Design the upright side plate of the lower frame of a 12.6 t tracked demolition robot. Two stand 780 mm apart between centres and join turret, tracks and feet; 60 a year.

Measure x from the slewing axis and z from the floor.
- Two cross tubes, 300 wide and 200 high (up to 1 % over) with 24 mm corners, pass through at x = ±450 with their undersides at z = 340.
- The frame's top lies on the plate at z = 825, out to x = ±1,250.
- Sloping noses run from there to x = ±1,560, z = 600, then level to the cross beams at x = ±1,664.
- Belly plates have their undersides at z = 470 from x = ±600 outward.
- Travel hoses, two of 25 mm and two of 12 mm each side, pass out near x = -760, z = 560.

Two feet at one end push up with 111 kN at x = 1,764. The plates share it, and the closed box takes any twist.

The plate has to carry 56 kN from x = 1,764 back to the turret and still let two tubes through. I cut it from 20 mm S355. One outline, the same front and rear, serves both sides.

The bottom edge drops to z = 310 in the middle, which leaves a 30 mm sill under each tube. The windows are 303 x 202 mm, so the largest tube still enters, and every tube rests on the sill for welding. Towards the ends the edge rises to z = 470, level with the belly plates' undersides.

The worst section is at the inner end of a tube's window, x = 298.5: 56 kN x 1.466 m = 82 kN m. The sill and the 283 mm above the window give about 260 MPa by themselves, and the top plate and the welded tube take part of that.

The hose window is 200 x 110 mm with 40 mm corners, and nearly 60 mm of plate remains between it and the tube's window.

The model, in CadQuery:

```python
"""Frame web, drawn flat: X is the brief's x, Y is its z, and the thickness runs along Z. The cross tubes lie on the sills of their windows."""

import cadquery as cq

SECTION_GAP = 0.01  # EN 10210: the share by which a hollow section may be too large, and so the hole that it passes
FRAME_T = 20
FRAME_Z0 = 470
FRAME_Z1 = 825
FRAME_X = 1250
NOSE_X = 1560
NOSE_Z = 600
NOSE_R = 24
TUBE_X = 450
TUBE_W = 300
TUBE_H = 200
TUBE_Z = 440
CROSS_X = 1764
CROSS_HALF = 100
TRAVEL_HOLE = (-760, 560)
TRAVEL_WINDOW = (200, 110, 40)
KEEL_Z = TUBE_Z - TUBE_H / 2 - 30
KEEL_R = 100
FRAME_WEB = [(700, KEEL_Z), (1000, FRAME_Z0), (CROSS_X - CROSS_HALF, FRAME_Z0), (CROSS_X - CROSS_HALF, NOSE_Z), (NOSE_X, NOSE_Z), (FRAME_X, FRAME_Z1)]  # the front half
BOX_R = 24


def both_sides(points):
    """A half outline and its mirror image in X."""
    return [*points, *[(-x, y) for x, y in reversed(points)]]


web = (
    cq.Workplane("XY")
    .polyline(both_sides(FRAME_WEB))
    .close()
    .extrude(FRAME_T)
)
web = (
    web.edges("|Z")
    .filter(lambda e: abs(e.Center().x) < FRAME_X and e.Center().y < NOSE_Z)
    .fillet(KEEL_R)
)
web = (
    web.edges("|Z")
    .filter(lambda e: abs(abs(e.Center().x) - NOSE_X) < 1)
    .fillet(NOSE_R)
)

w, h = TUBE_W * (1 + SECTION_GAP), TUBE_H * (1 + SECTION_GAP)
tube_windows = (
    cq.Workplane("XY")
    .pushPoints([(x, TUBE_Z + (h - TUBE_H) / 2) for x in (-TUBE_X, TUBE_X)])
    .rect(w, h)
    .extrude(FRAME_T)
    .edges("|Z")
    .fillet(BOX_R)
)

travel_w, travel_h, travel_r = TRAVEL_WINDOW
travel_window = (
    cq.Workplane("XY")
    .center(*TRAVEL_HOLE)
    .rect(travel_w, travel_h)
    .extrude(FRAME_T)
    .edges("|Z")
    .fillet(travel_r)
)

result = web.cut(tube_windows).cut(travel_window)
```
